Each of a robot's four swivel casters needs a seat under the end of its suspension arm, 1,200 seats a year. The caster's top plate is 88 x 72 mm and 6 mm thick, with four 9 mm holes on 70 x 54 mm centred on the swivel axis; above the seat stands the arm, steel 15 mm thick on edge, centred over that axis and running along the short side of the plate at the rear and along the long side at the front. A caster pushes up with as much as 1.8 kN, its wheel trails 18 mm to any side, and it is changed from below with a hex key.

One pad serves both arm directions, because it is symmetrical and the arm crosses its middle either way. It is laser-cut from 8 mm S355, welded under the arm and then coated.

The outline repeats the caster's plate, 88 x 72 mm with 9 mm corners, so the plate is backed all over. The four holes are tapped M8 right through, and no nuts have to be held from above. The screws come out beside the arm: the nearest thread is 15.5 mm from its face, which leaves room for the weld.

Bending is worst at the rear, where the screws stand 27.5 mm out from the arm. Half the load, plus the share from the trailing wheel (1.8 x 18 / 70 = 0.46 kN), gives 1.36 x 27.5 = 37 N m. Over 72 x 8 mm that is 49 MPa, well within S355.

CAD program (CadQuery, mm):

```python
"""Caster pad."""

import cadquery as cq

PLATE = 8
CASTER_PLATE = (88, 72, 6)
CASTER_SCREWS = (35, 27)
SIDES = (1, -1)


def grid(x, y, at=(0, 0)):
    return [(at[0] + i * x, at[1] + j * y) for i in SIDES for j in SIDES]


result = (
    cq.Workplane("XY")
    .rect(*CASTER_PLATE[:2])
    .extrude(PLATE)
    .edges("|Z")
    .fillet(9)
    .faces(">Z")
    .workplane(origin=(0, 0, PLATE))
    .pushPoints(grid(*CASTER_SCREWS))
    .hole(8)
)
```
